Each of two AAA cells in a toy controller meets one of these plates at the same end of the bay, so 400,000 are needed a year. One plate touches a cell's raised plus pole. The other carries a soldered coil spring, 3.4 mm inside, that presses with up to 4.2 N. Measured down from the bay's ceiling, the plate slides up into a slot 9.7 mm wide, 0.4 mm thick and 11.4 mm deep, and the door closes at 12.0 mm. The cell's axis is at 6.85 mm. A 3.4 × 1 mm opening leads up through the 1.3 mm ceiling to a 0.9 mm wire. Rails stop a reversed cell 1.4 mm from the end wall, and it must not touch. The current is about 30 mA.

A flat plate that holds itself in its slot needs no screw, and at 400,000 a year a stamping die makes it in one pass. I use 0.3 mm DC01 steel, nickel-plated so that it solders and keeps its contact.

The plate is 9.4 × 11.9 mm. A barb on each edge makes it 10.1 mm wide, so it bites 0.2 mm into each side of the slot. The barbs ramp towards the leading edge and are square behind, so the plate goes in more easily than it comes out.

A raised button sits on the cell's axis. At 0.6 mm high it stands 0.9 mm off the wall: it meets a plus pole but stays 0.5 mm short of a reversed cell. Its 3.2 mm foot also centres the coil. A 3 mm tab passes through the ceiling, with a 1.5 mm eye for the wire that also serves as the die's pilot hole.

CAD program (OpenSCAD, mm):

```openscad
// Cell contact, lying flat: x runs down from its top edge, which meets the bay's ceiling at x = 0; its back, against the end wall, is on z = 0.

$fn = 96;
eps = 0.01;

BOWL_H = 46;
SEAM_Z = BOWL_H - 2;
BASE_H = 22.5;
CELL_D = 10.3;
CELL_L = 44.3;
// cell contacts, each with a raised button
STRIP_T = 0.3;
PLATE_W = 9.4;
PLATE_H = 11.9;
BUTTON_D = 2;
BUTTON_H = 0.6;
COIL_L = 4.2;
BAY = [CELL_L + 2 * STRIP_T + BUTTON_H + COIL_L, 21.8, 13.4];
DOOR_T = 1.4;
BASE_Z = SEAM_Z - BASE_H;
CELL_Z = BASE_Z + DOOR_T + CELL_D / 2;
TOOTH = 0.35;
TOOTH_X = 3.5;
TAB_W = 3;
TAB_L = 3.6;
TAB_HOLE = 1.5;

BUTTON_X = BASE_Z + BAY[2] - CELL_Z;

CONTACT_HOLE = [TAB_W / 2 - TAB_L, 0];

// A rectangle from x = 0, centred on y, with rounded corners.
module rounded_plate(length, width, radius) {
    offset(r = radius) offset(delta = -radius)
        translate([0, -width / 2]) square([length, width]);
}

// One tooth on the plate's +y edge, rooted 1 mm into the plate.
module barb() {
    y = PLATE_W / 2;
    polygon([
        [TOOTH_X - 1.5, y - 1],
        [TOOTH_X - 1.5, y],
        [TOOTH_X - 0.2, y + TOOTH],
        [TOOTH_X, y + TOOTH],
        [TOOTH_X, y],
        [TOOTH_X, y - 1]
    ]);
}

module contact_plan() {
    // the inner corners between tab and plate are rounded by 0.2
    offset(r = -0.2) offset(delta = 0.2) {
        rounded_plate(PLATE_H, PLATE_W, 0.5);
        translate([-TAB_L, 0]) rounded_plate(TAB_L + TAB_W, TAB_W, 0.6);
    }
    barb();
    mirror([0, 1]) barb();
}

// A 45 degree cone standing on z = 0, its flank carried on eps below.
module button() {
    translate([BUTTON_X, 0, -eps])
        cylinder(h = BUTTON_H + eps, r1 = BUTTON_D / 2 + BUTTON_H + eps, r2 = BUTTON_D / 2);
}

module contact() {
    difference() {
        union() {
            linear_extrude(STRIP_T) contact_plan();
            translate([0, 0, STRIP_T]) button();
        }
        translate([CONTACT_HOLE[0], CONTACT_HOLE[1], -eps])
            cylinder(h = STRIP_T + 2 * eps, d = TAB_HOLE);
        button();
    }
}

contact();
```
